- Guides a gate that drops in front of waiting cartons. Two stand upright, side by side; the gate's blade hangs below one of them, 66 mm in front of it.
- Upper end: held in a slit clamp with a 16 mm bore, 40 mm high. Datum: the clamp's underside.
- Running part: a linear ball bush for a 16 mm shaft, 70 mm long. With the gate up, its top is 42 mm below the datum; it travels 160 mm down.
- The bush must never run off the end.
- Load: a jam of cartons may push the blade sideways with 50 N, 425 mm below the datum. Count on one guide taking it all.
- Dry, dusty room; a stroke for every carton.
- 30 a year.

Ball bushes run their balls straight on the shaft, and soft steel would soon be grooved. So I buy hardened, ground and chromed 16 mm shaft, and only cut it to length and chamfer its ends. It needs no shoulder or thread, because the clamp grips it anywhere.

Both ends have a chamfer of 1.5 mm at 45 degrees, free of burrs: the edge of a square end, pushed into the bush, can knock out balls or cut the seals.

The length follows from the travel. At the bottom of the stroke the bush ends 42 + 160 + 70 = 272 mm below the clamp. Adding the clamp's 40 mm, 5 mm above it and 13 mm spare below the bush gives 330 mm. The lower chamfer takes 1.5 mm of that spare, which leaves 11.5 mm of full shaft below the bush.

The worst push bends the shaft at the clamp's underside: 50 x 425 = 21,250 N mm over a section modulus of 402 mm³, or 53 MPa. That is low for this steel, so the bush's 16 mm size needs no increase.

The model, in FreeCAD:

```python
"""Slide rod. It hangs down from z = 0, its upper end; the clamp's underside is at z = -45."""

import FreeCAD as App
import Part
from FreeCAD import Vector

SLIDE_L = 330
GUIDE_D = 16
SLIDE_CHAMFER = 1.5  # at 45 degrees, on both ends: it leads the rod into the bush past balls and seals

rod = Part.makeCylinder(GUIDE_D / 2, SLIDE_L, Vector(0, 0, -SLIDE_L))
ends = [e for e in rod.Edges if isinstance(e.Curve, Part.Circle)]
result = rod.makeChamfer(SLIDE_CHAMFER, ends)

Part.show(result)
```
